- Seals the joint between a motor's rear cover and its housing against dust and splashes, IP54.
- Datum: the motor's axis.
- Cover flange: 109 mm square, corners R11. Inside, the cover's walls lie 49.5 mm from the axis. At each corner its wall bulges inward in an arc of 17 mm radius about (48, 48) mm.
- Housing: a flat machined face.
- Four steel spacers, 8 mm across and 1 mm thick, sit round the cover screws on a 119 mm circle at 45, 135, 225 and 315°. They set the gap at 1 mm.
- Both faces are castings. The screws clamp only at the corners, so the seal must need little force between them.
- About 105 °C. Silicone is barred, as its vapour wears the motor's brushes.
- 3,000 a year, plus spares.

With screws only at the corners, solid rubber would bow the cover's flange between them. Closed-cell EPDM foam seals with far less force and contains no silicone. Many grades stand only about 100 °C for long, so the order must name one rated for at least 120 °C.

The sheet is 1.5 mm thick. The spacers stop the cover at 1 mm, so the foam is squeezed by a third however hard the screws are tightened.

Its outside follows the 109 mm flange. The opening follows the cover's inner walls, which leaves a band 5 mm wide along the sides. At the corners the opening is cut back with 8 mm radii, and the foam there widens to surround the spacers. Their 8 mm holes fit closely, so the gasket holds the spacers in place until the screws go in.

It is flat with no fine detail, so a steel-rule die cuts it in one stroke.

The part in FreeCAD (millimetres):

```python
"""Cover gasket."""

import math
import FreeCAD as App
import Part
from FreeCAD import Vector

FOAM_SHEET, FOAM_T = 1.5, 1  # closed-cell foam, as cut and as squeezed to the spacers' thickness
SHIM = (4.2, 8, FOAM_T)
DIAGONALS = (45, 135, 225, 315)
ROD_CIRCLE = 119
COVER_FLANGE = 109
COVER = 104
COVER_WALL = 2.5
COVER_CORNER_R = 11
SCALLOP_AT = 48
SCALLOP_R = 14.5


def polar(radius, angle):
    return radius * math.cos(math.radians(angle)), radius * math.sin(math.radians(angle))


COVER_SCREWS = [polar(ROD_CIRCLE / 2, a) for a in DIAGONALS]


def outline(points):
    """A face through (x, y, corner radius) points."""
    corners = [Vector(x, y, 0) for x, y, r in points]
    arcs = []
    for i, p in enumerate(corners):
        r = points[i][2]
        back = (corners[i - 1] - p).normalize()
        ahead = (corners[(i + 1) % len(corners)] - p).normalize()
        half = back.getAngle(ahead) / 2
        length = r / math.tan(half)
        middle = (back + ahead).normalize() * (r / math.sin(half) - r)
        arcs.append((p + back * length, p + middle, p + ahead * length))
    edges = []
    for i, (start, middle, end) in enumerate(arcs):
        edges.append(Part.LineSegment(arcs[i - 1][2], start).toShape())
        edges.append(Part.Arc(start, middle, end).toShape())
    return Part.Face(Part.Wire(edges))


def cover_gasket_opening():
    side, cut = COVER / 2 - COVER_WALL, SCALLOP_AT - SCALLOP_R - COVER_WALL
    quarter = [(side, cut, 2), (cut + 8, cut, 8), (cut, cut + 8, 8), (cut, side, 2)]
    return [(x * c - y * s, x * s + y * c, r) for c, s in ((1, 0), (0, 1), (-1, 0), (0, -1)) for x, y, r in quarter]


half_flange = COVER_FLANGE / 2
flange = [(x * half_flange, y * half_flange, COVER_CORNER_R) for x, y in ((1, 1), (-1, 1), (-1, -1), (1, -1))]
gasket = outline(flange).extrude(Vector(0, 0, FOAM_SHEET))
gasket = gasket.cut(outline(cover_gasket_opening()).extrude(Vector(0, 0, FOAM_SHEET)))
for x, y in COVER_SCREWS:
    gasket = gasket.cut(Part.makeCylinder(SHIM[1] / 2, FOAM_SHEET, Vector(x, y, 0)))

result = gasket
Part.show(result)
```
